- Task: closes the drain of a spray drone's tank and carries the elbow through which the pump draws 8 L/min. It comes off by hand for rinsing.
- Datum: z = 0 on the spout's lower end; z points up into the tank.
- Spout: outside thread 44 x 2 mm over the lowest 7.5 mm, 36 mm bore, sealing rim 1.3 mm wide. A flange 53 mm across begins at z = 11.5.
- Seal: rubber ring, 34 x 43.5 x 2 mm, to be squeezed by 15%.
- Elbow: G1/4 bulkhead type with its own seal and nut; it passes the cap on the axis.
- Room: nothing of the cap below z = -35.
- Pressure: 0.03 bar at rest.
- Pesticides and splashed mud.
- Volume: 3,000 a year.

Pressure is almost nothing here; chemicals and wet gloves decide. PP stands the chemicals. The cap is 50 mm across and 14 mm high, with sixteen ribs for grip.

The inner floor sits 1.7 mm below the spout's end, so the 2 mm seal is squeezed by 15%. The cap's mouth then ends 1.7 mm short of the spout's flange, and the seal always seats first. The 44 x 2 mm thread is cut on a lathe after moulding, since the mould has no unscrewing core. A relief, 44.4 mm across and 3.2 mm wide at its foot, gives the tool its run-out and holds the seal.

A 13.5 mm port passes the elbow's G1/4 thread. Round it a 19 mm boss stands 5 mm below the 2.5 mm floor and gives the elbow 7.5 mm of material to clamp on. The cap's lowest point is at z = -9.2, well inside the room.

The model, in FreeCAD:

```python
"""Outlet cap."""

import math
import FreeCAD as App
import Part
from FreeCAD import Vector

DRAFT = 0.6  # least draft of the mouldings, degrees
SPOUT_D = 44
SPOUT_PITCH = 2
OUTLET_CAP_D, OUTLET_CAP_H, NIPPLE_D, NIPPLE_L, PORT_BORE = 50, 14, 19, 5, 13.5  # the port takes the pump's G1/4 bulkhead elbow, with its seal and nut
OUTLET_RELIEF = (SPOUT_D + 0.4, 3.2)


def slope(angle):
    return math.tan(math.radians(angle))


def post(d, height, draft=DRAFT):
    """A round boss or hole that narrows with height; a negative draft widens it."""
    return Part.makeCone(d / 2, d / 2 - height * slope(draft), height)


def turned(points):
    """The half section of a round piece."""
    corners = [Vector(x, 0, z) for x, z in points]
    return Part.Face(Part.makePolygon(corners + corners[:1]))


def outlet_cap_moulding():
    """z = 0 on its floor, inside."""
    r, wall, minor = OUTLET_CAP_D / 2, 2.5, SPOUT_D / 2 - 0.54 * SPOUT_PITCH
    top = OUTLET_CAP_H - wall
    section = turned([
        (minor - 0.06, 0),
        (minor + 0.06, top - 1.5),
        (SPOUT_D / 2 + 0.5, top),
        (r, top),
        (r - 0.3, 1 - wall),
        (r - 1.3, -wall),
        (NIPPLE_D / 2, -wall),
        (NIPPLE_D / 2 - 0.3, -wall - NIPPLE_L),
        (PORT_BORE / 2 + 0.1, -wall - NIPPLE_L),
        (PORT_BORE / 2, 0),
    ])
    cap = section.revolve(Vector(0, 0, 0), Vector(0, 0, 1), 360)
    rib = post(2.6, top, 1).rotated(Vector(0, 0, 0), Vector(0, 1, 0), 180)
    rib = rib.translated(Vector(r - 0.4, 0, top))
    ribs = [rib.rotated(Vector(0, 0, 0), Vector(0, 0, 1), i * 360 / 16) for i in range(16)]
    return cap.multiFuse(ribs).removeSplitter()


cap = outlet_cap_moulding()
cap = cap.cut(Part.makeCylinder(SPOUT_D / 2, OUTLET_CAP_H))
cap = cap.cut(Part.makeCylinder(OUTLET_RELIEF[0] / 2, OUTLET_RELIEF[1]))

result = cap.removeSplitter()
Part.show(result)
```
